This is the corner between a robot's elbow joint and its forearm. The datum is the face that takes the elbow joint's flange: 113 mm across, a 79 mm hub standing 7 mm into the part, ten M5 screws on a 100 mm circle. The forearm leaves square to that axis. Its centre line is 42.5 mm above the datum, and its face lies 82 mm from the elbow's axis, with a 75 mm flange, a 53 mm hub 5 mm high and ten M3 screws on a 66 mm circle. Each hub is also held in angle by one screw from the side, M4 and M3. Four wires must turn the corner inside. The elbow drives with up to 204 N m. The part is visible, used indoors, and needed 150 times a year.

A hollow corner with two machined sockets suits sand casting in A356: at 150 a year a pattern and one core box are cheap, and milling it from solid would waste most of the block. The core is held at both ends, through openings of 82 and 56 mm, which also pass hubs and wires.

The body is a dome 117 mm across and 92 high with a 5 mm wall. Its 48 mm rounding leaves no sharp edge on top for hands. Two more corners have a 3 mm fillet, because the metal can tear at a sharp one as it cools: outside, where the neck meets the dome, and inside, where the 5 mm wall meets the thick ring round the elbow socket. Round the elbow socket the wall thickens to 17.5 mm, where the M5 threads sit.

The forearm's neck grows from 78 to 89 mm toward the dome. At its thinnest it is 11 mm thick, and 204 N m gives about 6 MPa there. Both sockets are milled after casting, with a low lip round each flange to centre it, so position and squareness do not depend on the sand.

CAD program (CadQuery, mm):

```python
"""Elbow casting."""

import cadquery as cq

ELBOW_OFFSET = 123.5


class Module:
    """One size of joint. z runs along its axis toward the output, from the gear's seat; the branch points along +x."""

    def __init__(self, branch_z, branch_d, flange_d, flange_t, face, lip, hub_d, hub_h, key_r, key_m, key_len, lock_m):
        self.branch_z = branch_z  # seat to the branch's axis
        self.branch_d = branch_d
        self.flange_d = flange_d  # keyhole flange
        self.flange_t = flange_t
        self.face = face  # seat to the keyhole flange's face
        self.lip = lip
        self.hub_d = hub_d
        self.hub_h = hub_h
        self.key_r = key_r  # keyhole screws: circle, thread, length
        self.key_m = key_m
        self.key_len = key_len
        self.lock_m = lock_m  # locating screw


ELBOW = Module(
    branch_z=57, branch_d=117, flange_d=113, flange_t=6, face=24, lip=3, hub_d=79, hub_h=7,
    key_r=50, key_m=5, key_len=16, lock_m=4)
WRIST = Module(
    branch_z=41.5, branch_d=78, flange_d=75, flange_t=4, face=16, lip=2, hub_d=53, hub_h=5,
    key_r=33, key_m=3, key_len=10, lock_m=3)
KEYHOLES = 10
KEY_START = 18
LOCK_ANGLE = 81
DOME_H, DOME_R, DOME_WALL, ELBOW_REACH, ELBOW_ROOT_D = 92, 48, 5, 82, 90
CAST_R = 3  # fillet in the casting's corners, where the metal could tear as it cools
PITCH = {3: 0.5, 5: 0.8}


def turned(points):
    return cq.Workplane("XZ").polyline(points).close().revolve(360, (0, 0, 0), (0, 1, 0))


def tap_depths(m, engaged):
    """How deep a blind hole is tapped and drilled for a screw that enters so far."""
    return round(engaged + 1.5 * PITCH[m], 2), round(engaged + 3 * PITCH[m] + 0.2, 2)


def tapped(m, engaged):
    """A blind tapped hole, from z = 0 downward, with the drill's point."""
    (thread, depth), core = tap_depths(m, engaged), (m - PITCH[m]) / 2
    return turned([(0, 0), (m / 2, 0), (m / 2, -thread), (core, -thread), (core, -depth), (0, -depth - 0.6 * core)])


def socket_cuts(m):
    """What is machined into every socket: the pilot inside its lip, ten tapped holes, and the locating screw's hole."""
    r = m.flange_d / 2
    pilot = turned([(0, 0), (r, 0), (r, 0.4 - m.lip), (r + 0.4, -m.lip), (0, -m.lip)])
    hole = tapped(m.key_m, m.key_len - m.flange_t).rotate((0, 0, 0), (1, 0, 0), 180).val()
    holes = (
        cq.Workplane("XY")
        .polarArray(m.key_r, KEY_START, 360, KEYHOLES, rotate=False)
        .eachpoint(lambda loc: hole.moved(loc))
    )
    lock = (
        cq.Workplane("YZ", origin=(m.hub_d / 2, 0, m.hub_h / 2))
        .circle(m.lock_m / 2)
        .extrude((m.branch_d - m.hub_d) / 2 + 2)
        .rotate((0, 0, 0), (0, 0, 1), LOCK_ANGLE)
    )
    return pilot.union(holes).union(lock)


FOREARM_Z = ELBOW_OFFSET - ELBOW.branch_z - ELBOW.face  # from the elbow casting's face to the forearm's axis


def elbow_socket():
    return cq.Plane(origin=(ELBOW_REACH, 0, FOREARM_Z), xDir=(0, 0, 1), normal=(-1, 0, 0))


def dome(r, z0, z1, round_r):
    return (
        cq.Workplane("XY", origin=(0, 0, z0))
        .circle(r)
        .extrude(z1 - z0)
        .faces(">Z").edges().fillet(round_r)
        .rotate((0, 0, 0), (0, 0, 1), 180)
    )


def elbow_skin():
    r = WRIST.branch_d / 2
    neck = turned([
        (0, -WRIST.lip), (r, -WRIST.lip), (r, 8), (ELBOW_ROOT_D / 2, 55),
        (ELBOW_ROOT_D / 2, ELBOW_REACH), (0, ELBOW_REACH),  # the cone ends inside the dome
    ]).rotate((0, 0, 0), (0, 0, 1), 180)
    return (
        dome(ELBOW.branch_d / 2, -ELBOW.lip, DOME_H, DOME_R)
        .union(neck.val().moved(cq.Location(elbow_socket())))
        .edges("%BSPLINE").fillet(CAST_R)  # between neck and dome
    )


def elbow_room(out=0):
    hub = (
        cq.Workplane("XY", origin=(0, 0, -ELBOW.lip - out))
        .circle(ELBOW.hub_d / 2 + 1.5)
        .extrude(20 + ELBOW.lip + out)
    )
    forearm = (
        cq.Workplane(elbow_socket())
        .workplane(offset=-WRIST.lip - out)
        .circle(WRIST.hub_d / 2 + 1.5)
        .extrude(ELBOW_REACH + out)
    )
    return (
        dome(ELBOW.branch_d / 2 - DOME_WALL, 18, DOME_H - DOME_WALL, DOME_R - DOME_WALL)
        .faces("<Z").edges().fillet(CAST_R)  # between the wall and the socket's thick ring
        .union(hub)
        .union(forearm)
    )


result = (
    elbow_skin()
    .cut(elbow_room(1))
    .cut(socket_cuts(ELBOW))
    .cut(socket_cuts(WRIST).val().moved(cq.Location(elbow_socket())))
)
```
